- Closes the side of a robot's upper arm, over a belt drive on one side and wiring on the other. Same part on both; 3,000 a year.
- Datum: the elbow joint's axis, on the casting's milled rim; v runs along the arm.
- Rim outline: a 75 mm radius about (0, 24) and a 51 mm radius about (0, -185), joined by tangents. The rim is about 4 mm wide.
- M4 threads in cast bosses level with the rim: (±10, 87), (±58, -35), (±46, -138), (0, -225).
- The screws are M4 × 10 cap screws with an O-ring under the head.
- The tallest thing inside stands 6.5 mm above the rim.
- A foam seal, 1.5 mm thick, lies on the rim and should be squeezed to 1 mm.
- A flat place for a printed mark, 8 × 42 mm, is wanted at (-44, -88).
- IP65, coolant spray, in full view.

The cover is a shallow tray, 150 × 335 mm. At 3,000 a year an injection mould pays, and a PC-PBT blend moulded in colour needs no paint. Walls are 2.5 mm with 2° of draft. It is 12 mm high and sits 1 mm above the rim, so its roof's inside is 10.5 mm up and clears the drive by 4 mm.

Plastic creeps under a screw, and then the seal would slacken. So each of the seven screw wells takes a pressed-in metal sleeve that stands on the casting's boss, and the screw clamps metal on metal. The wells reach 1 mm below the tray's edge, which sets the foam's squeeze.

The wells open inside the foam's line. The screw's O-ring seals on the sleeve, but coolant could still creep between a dry knurled sleeve and the plastic, and the cover wouldn't surely reach IP65. So each sleeve is pressed in with a bead of neutral-cure silicone under its flange, of the alkoxy kind, which doesn't harm polycarbonate.

PC-ABS would be a poor match for coolant, which cracks it where it is strained, and the sleeves' press fit strains the wells by 1% (0.06 mm on 6 mm). The PC-PBT blend withstands coolant far better. It shrinks by about 0.8% in the mould, which is therefore cut some 2.7 mm longer than the cover; the toolmaker takes the exact figure from the grade's data sheet. The program gives the cover's finished size.

The wells are 8 mm wide at their floor and widen outward, so that the mould opens in one direction. The roof's edge is rounded with 6 mm. A recess 0.6 mm deep gives the mark its flat place.

CAD program (FreeCAD, mm):

```python
"""Arm cover, moulded in PC-PBT and drawn at its finished size: the mould allows for shrinkage. The tray's edge lies on z = 0, 1 mm above the casting's rim, and the roof is up."""

import math
import FreeCAD as App
import Part
from FreeCAD import Vector

DRAFT = 1
COVER_WALL, COVER_DRAFT = 2.5, 2
GASKET_GAP = 1
ARM_CHEEK = (75, 24, 51, -185)  # teardrop: radius and place of its head, then of its lobe
ARM_RIM = 108
ARM_COVER = 121
ARM_SCREWS = [(10, 87), (-10, 87), (58, -35), (-58, -35), (46, -138), (-46, -138), (0, -225)]
MARK_PAD = (10, 44, -44, -88)  # flat for the zero mark on the arm cover: size and place
HEIGHT, EDGE, SCREW = ARM_COVER - ARM_RIM - GASKET_GAP, 6, 4
SLEEVE_OD, SLEEVE_FLANGE, SLEEVE_GRIP = 6, 0.5, 0.06  # pressed in with a bead of silicone under its flange
WELL_FLOOR = 2


def slope(angle):
    return math.tan(math.radians(angle))


def panel(width, height, radius, at, z):
    """The outline of a rounded rectangle."""
    corners = []
    for i, (su, sv) in enumerate([(1, 1), (-1, 1), (-1, -1), (1, -1)]):
        centre = Vector(at[0] + su * (width / 2 - radius), at[1] + sv * (height / 2 - radius), z)
        angles = [math.radians(90 * i + a) for a in (0, 45, 90)]
        corners.append([centre + Vector(radius * math.cos(a), radius * math.sin(a), 0) for a in angles])
    edges = []
    for corner, following in zip(corners, corners[1:] + corners[:1]):
        edges.append(Part.Arc(*corner).toShape())
        edges.append(Part.LineSegment(corner[2], following[0]).toShape())
    return Part.Wire(edges)


def teardrop(shape, inset, z):
    head, head_at, lobe, lobe_at = shape
    lean = math.asin((head - lobe) / (head_at - lobe_at))
    (u1, v1), (u2, v2) = [((r - inset) * math.cos(lean), at - (r - inset) * math.sin(lean)) for r, at in ((head, head_at), (lobe, lobe_at))]
    return Part.Wire([
        Part.Arc(Vector(u1, v1, z), Vector(0, head_at + head - inset, z), Vector(-u1, v1, z)).toShape(),
        Part.LineSegment(Vector(-u1, v1, z), Vector(-u2, v2, z)).toShape(),
        Part.Arc(Vector(-u2, v2, z), Vector(0, lobe_at - lobe + inset, z), Vector(u2, v2, z)).toShape(),
        Part.LineSegment(Vector(u2, v2, z), Vector(u1, v1, z)).toShape(),
    ])


def cones(d, start, end, taper):
    """A cone at each screw from start to end, narrowing by the taper."""
    length = abs(end - start)
    return [Part.makeCone(d / 2, d / 2 - length * slope(taper), length, Vector(u, v, start), Vector(0, 0, math.copysign(1, end - start))) for u, v in ARM_SCREWS]


def cover_body(inset=0):
    top = HEIGHT - inset
    body = Part.makeLoft([teardrop(ARM_CHEEK, inset, 0), teardrop(ARM_CHEEK, inset + top * slope(COVER_DRAFT), top)], True, True)
    body = body.makeFillet(EDGE - inset, [e for e in body.Edges if e.CenterOfMass.z > top - 0.01])
    if not inset:
        width, height, *at = MARK_PAD
        narrowing = 1.6 * slope(20)
        mark = Part.makeLoft([
            panel(width - 2 * narrowing, height - 2 * narrowing, 2 - narrowing, at, top - 0.6),
            panel(width, height, 2, at, top + 1),
        ], True, True)
        body = body.cut(mark)
    return body


def cover_outside():
    return cover_body().cut(cones(2 * SCREW, WELL_FLOOR - SLEEVE_FLANGE, HEIGHT + 1, -DRAFT))


def cover_inside():
    return cover_body(COVER_WALL).cut(cones(2 * SCREW + 3.5, 0, HEIGHT, -DRAFT))


shell = cover_outside().cut(cover_inside())
shell = shell.fuse(cones(2 * SCREW + 1.5, 0, -GASKET_GAP, COVER_DRAFT))
shell = shell.cut([Part.makeCylinder((SLEEVE_OD - SLEEVE_GRIP) / 2, WELL_FLOOR + GASKET_GAP, Vector(u, v, -GASKET_GAP)) for u, v in ARM_SCREWS])

result = shell.removeSplitter()
Part.show(result)
```
